A ball caster hangs 9 mm below a rover's base plate, and three identical distance pieces, stacked, fill that gap. Two M2 screws 14.7 mm apart run through the stack. The caster's flange under it is 20.3 mm long and 15.2 mm wide, centred between the screws. The stack carries about 1.5 N in compression, indoors, and its height, about 90 mm ahead of the rear axle, sets the angle at which the rover's camera looks. That comes to 6,000 pieces a year.

Each piece has to be 3 mm high, which is a stock sheet gauge. So it is laser-cut from 3 mm acrylic, out of the base plate's own sheet, and needs no further work on its faces.

The outline repeats the flange: a 15.2 mm disc with an ear at each screw, 20.3 mm over both. The two 2.4 mm holes clear the M2 screws and leave 1.6 mm of wall at the ears' tips. A 7 mm bore in the middle leaves 2.6 mm to each screw hole. The load is trivial for that area.

Gauge matters more than strength. At ±0.15 mm a sheet, the stack can be 0.45 mm high or low. Over a wheelbase of about 90 mm that would tilt the camera by 0.3 degrees.

The model, in FreeCAD:

```python
"""Caster spacer."""

import FreeCAD as App
import Part
from FreeCAD import Vector

SHEET = 3.0
M2_CLEAR = 2.4
CASTER_PITCH = 14.7
CUP_R = 7.6
CASTER_EAR = [(13.5, 0, 3.7), (0, 8.3, 5), (-13.5, 0, 3.7), (0, -8.3, 5)]
SPACER_BORE = 7.0


def rounded(corners, height):
    """A plate through corners (x, y, radius)."""
    points = [Vector(x, y, 0) for x, y, _ in corners]
    outline = Part.Face(Part.makePolygon(points + points[:1]))
    plate = outline.extrude(Vector(0, 0, height))
    for x, y, radius in corners:
        if radius:
            middle = Vector(x, y, height / 2)
            edges = [e for e in plate.Edges if e.CenterOfMass.distanceToPoint(middle) < 1e-3]
            plate = plate.makeFillet(radius, edges)
    return plate


CASTER_HOLES = [(s * CASTER_PITCH / 2, 0) for s in (1, -1)]

spacer = Part.makeCylinder(CUP_R, SHEET).fuse(rounded(CASTER_EAR, SHEET)).removeSplitter()
spacer = spacer.cut(Part.makeCylinder(SPACER_BORE / 2, SHEET + 2, Vector(0, 0, -1)))
for x, y in CASTER_HOLES:
    spacer = spacer.cut(Part.makeCylinder(M2_CLEAR / 2, SHEET + 2, Vector(x, y, -1)))

result = spacer
Part.show(result)
```
